- Job: close the underside of a quadcopter's folding arm, keep its drive in place and carry a downward lamp.
- Datum: hinge axis at the arm's mid-height; x toward the rotor, z up, mm.
- Hinge: 6.0 post; the body's boss bears from below at z -4.3.
- Arm: channel 8.8 wide, open at z -4.3 up to x 26 and at z -5.6 beyond; from x 27.4 on it is 10.75 wide. Its round pod at x 47.5 ends at z -7.5, 23.8 outside, 21.6 bore.
- Drive carrier: must be held up at z -6.3, just inside the pod's bore.
- Motor: 8.5 across at x 38.05, tail at z -14.9, with 0.9 leads from its end. It loses about 2 W as heat at full throttle; air comes down through the pod.
- Lamp lens: 5.9 across with a 7.2 flange, facing down at x 47.5.
- Four 0.9 wires, two by two, cross the hinge and must not pull on the motor.
- Screws: 1.7, upward, at x 30.4 and 55.8.
- Wanted: 400,000 a year.

The motor is longer than the pod is deep, so the cover grows a cup round its tail. The cup's floor is at z -15.2, 0.3 mm under the motor, and a duct below it lets the leads out toward the lamp.

Under the pod the cover is a bowl. Its raised lip enters the bore and holds the carrier at z -6.3, so the two cover screws also secure the drive. Six 2.6 mm holes in the bowl let out the air that has passed the motor. A hollow foot in the middle ends in a 6 mm hole for the lens.

Toward the hinge it becomes a strip 1.1 mm thick that fits inside the channel, then a flat ring round the post. Two jaws 1.5 mm apart squeeze the 1.8 mm wire bundle, so a pull at the hinge stops there.

ABS, moulded with the parting stepped from ring to bowl, needs no slides.

The model, in CadQuery:

```python
"""Arm cover."""

import math
import cadquery as cq

RIB_DRAFT = 0.6
CLEAR_D = 1.9
BOSS_D = 3.8
SINK_D = 3.8
WELL_D = 6.0
ARM_L = 47.5
POST_D = 6.0
POST_PLAY = 0.2
EYE_R = 9.9
BEAM_W = 11
BEAM_H = 8.6
BLOCK_X, BLOCK_W, BLOCK_LOW = 26.3, 12.8, -5.6
POD_D = 23.8
POD_BORE = 21.6
POD_LOW = -7.5
BOWL_LOW, FOOT_LOW = -10.5, -17.5
CUP_FLOOR, DUCT_FLOOR = -15.2, -16.1  # the bump under the pod is as deep as the motor and the leads from its end cap need
ARM_WALL = 1.1
VENT_D = 2.6
VENT_R = 8.2
GRIP_X = 19.5
GRIP_GAP = 1.5
COVER_SCREWS = [(BLOCK_X + 4.1, BLOCK_LOW), (ARM_L + 8.3, -9.0)]  # x, and the height of the head's seat
MODULE = 0.3
PINION_TEETH = 9
GEAR_TEETH = 54
CENTRES = MODULE * (PINION_TEETH + GEAR_TEETH) / 2
MOTOR_X = ARM_L - CENTRES
MOTOR_D = 8.5
LIP_TOP = -6.3
LENS_D = 6.0


def slope(angle):
    return math.tan(math.radians(angle))


def polar(radius, angle):
    return radius * math.cos(math.radians(angle)), radius * math.sin(math.radians(angle))


def peg(d, z0, z1, draft=RIB_DRAFT):
    """A boss or hole along z: d across at z0, narrowing by its draft toward z1."""
    base, h = cq.Plane((0, 0, z0), (0.8, 0.6, 0), (0, 0, z1 - z0)), abs(z1 - z0)
    solid = cq.Solid.makeCone(d / 2, d / 2 - h * slope(draft), h) if draft else cq.Solid.makeCylinder(d / 2, h)
    return cq.Workplane(obj=solid.moved(base.location))


def rib(x, y, z0, z1, draft=RIB_DRAFT):
    """A rib or pocket along z: x and y give its sides at z0, and it narrows by its draft toward z1."""
    (x0, x1), (y0, y1) = (sorted(v) if isinstance(v, tuple) else (-v / 2, v / 2) for v in (x, y))
    t = abs(z1 - z0) * slope(draft)
    return (
        cq.Workplane("XY", origin=((x0 + x1) / 2, (y0 + y1) / 2, z0))
        .rect(x1 - x0, y1 - y0)
        .workplane(offset=z1 - z0)
        .rect(x1 - x0 - 2 * t, y1 - y0 - 2 * t)
        .loft(ruled=True)
    )


low, plate, cup_d = -BEAM_H / 2, BLOCK_LOW + ARM_WALL, BLOCK_W - 2.2
bowl_floor, lip_r = BOWL_LOW + ARM_WALL, POD_BORE / 2 - 0.1

# bowl and foot under the pod
bowl = (
    cq.Workplane("XZ")
    .moveTo(6.3, BOWL_LOW)
    .lineTo(POD_D / 2 - 0.9, BOWL_LOW)
    .lineTo(POD_D / 2, POD_LOW)
    .lineTo(lip_r, POD_LOW)
    .lineTo(lip_r, LIP_TOP)
    .lineTo(0, LIP_TOP)
    .lineTo(0, FOOT_LOW)
    .lineTo(4.3, FOOT_LOW)
    .threePointArc((5.8, -14.4), (6.3, BOWL_LOW))
    .close()
    .revolve(360, (0, 0), (0, 1))
)
cover = (
    bowl.translate((ARM_L, 0, 0))
    .cut(rib((MOTOR_X - 4, MOTOR_X + 1.2), cup_d + 0.6, POD_LOW, 0, 0))
    .cut(rib((-3, 4), BOSS_D + 0.4, POD_LOW, 0, 0).translate((COVER_SCREWS[1][0], 0, 0)))
    # cup round the motor's tail, and the duct under it for the leads
    .union(peg(cup_d, plate, CUP_FLOOR - 1).translate((MOTOR_X, 0, 0)))
    .union(rib((MOTOR_X - 2.1, ARM_L - 2), 7.6, bowl_floor - 0.5, DUCT_FLOOR - 1))
    # floor of the block and the beam, and the eye's lower ring
    .union(rib((BLOCK_X + ARM_WALL + 0.15, MOTOR_X), cup_d + 0.05, BLOCK_LOW, plate, 0))
    .union(rib((BLOCK_X + ARM_WALL + 0.15, BLOCK_X + 2.1), 5, plate, low + ARM_WALL, 0))
    .union(rib((5, BLOCK_X + 2.1), BEAM_W - 2 * ARM_WALL - 0.25, low, low + ARM_WALL, 0))
    .union(rib((BLOCK_X + ARM_WALL + 0.15, BLOCK_X + 2.1), BEAM_W - 2 * ARM_WALL - 0.25, plate, low, 0))
)
for way in (-1, 1):  # gussets at the step
    cover = cover.union(rib((BLOCK_X + 2, BLOCK_X + 3.6), 2.2, plate, low + ARM_WALL, 0).translate((0, way * 6.3 / 2, 0)))
for way in (-1, 1):  # and two rails across it
    cover = cover.union(rib((GRIP_X, BLOCK_X + 3.6), 1.0, low + ARM_WALL, low + ARM_WALL + 1.5).translate((0, way * 7.5 / 2, 0)))
cover = cover.union(peg(2 * EYE_R, low, low + ARM_WALL, 0)).cut(peg(POST_D + POST_PLAY, low, 0, 0))
# two jaws clamp the wires before they cross the hinge
for way in (-1, 1):
    cover = cover.union(rib((GRIP_X - 1.2, GRIP_X + 1.2), (way * GRIP_GAP / 2, way * (GRIP_GAP / 2 + 1.2)), low + ARM_WALL, -0.3))
# rooms
cover = (
    cover.cut(rib((MOTOR_X - 0.1, ARM_L), 12, POD_LOW, 0, 0))
    .cut(peg(MOTOR_D + 0.4, plate, CUP_FLOOR).translate((MOTOR_X, 0, 0)))
    .cut(peg(2 * lip_r - 2, LIP_TOP, bowl_floor, 2).translate((ARM_L, 0, 0)))
    .cut(peg(10.4, bowl_floor, -13.4, 4).translate((ARM_L, 0, 0)))
    .cut(peg(9.8, -13.4, FOOT_LOW + 1, 21).translate((ARM_L, 0, 0)))
    .cut(peg(LENS_D, FOOT_LOW + 1, FOOT_LOW, 0).translate((ARM_L, 0, 0)))
)
# the rotor's wash comes down through the pod, passes the motor and leaves here
vents = (
    cq.Workplane("XY", origin=(ARM_L, 0, bowl_floor))
    .pushPoints([polar(VENT_R, way * angle) for way in (-1, 1) for angle in (55, 85, 115)])
    .circle(VENT_D / 2)
    .extrude(BOWL_LOW - bowl_floor)
)
cover = (
    cover.cut(vents)
    .cut(rib((MOTOR_X - 1, ARM_L - 2), 5.4, bowl_floor, DUCT_FLOOR))
    .union(peg(WELL_D - 0.6, bowl_floor - 0.3, POD_LOW, 0).translate((COVER_SCREWS[1][0], 0, 0)))
    .cut(peg(SINK_D - 0.2, BOWL_LOW, COVER_SCREWS[1][1], 0).translate((COVER_SCREWS[1][0], 0, 0)))
)
for x, _ in COVER_SCREWS:
    cover = cover.cut(peg(CLEAR_D, BOWL_LOW, plate, 0).translate((x, 0, 0)))

result = cover
```
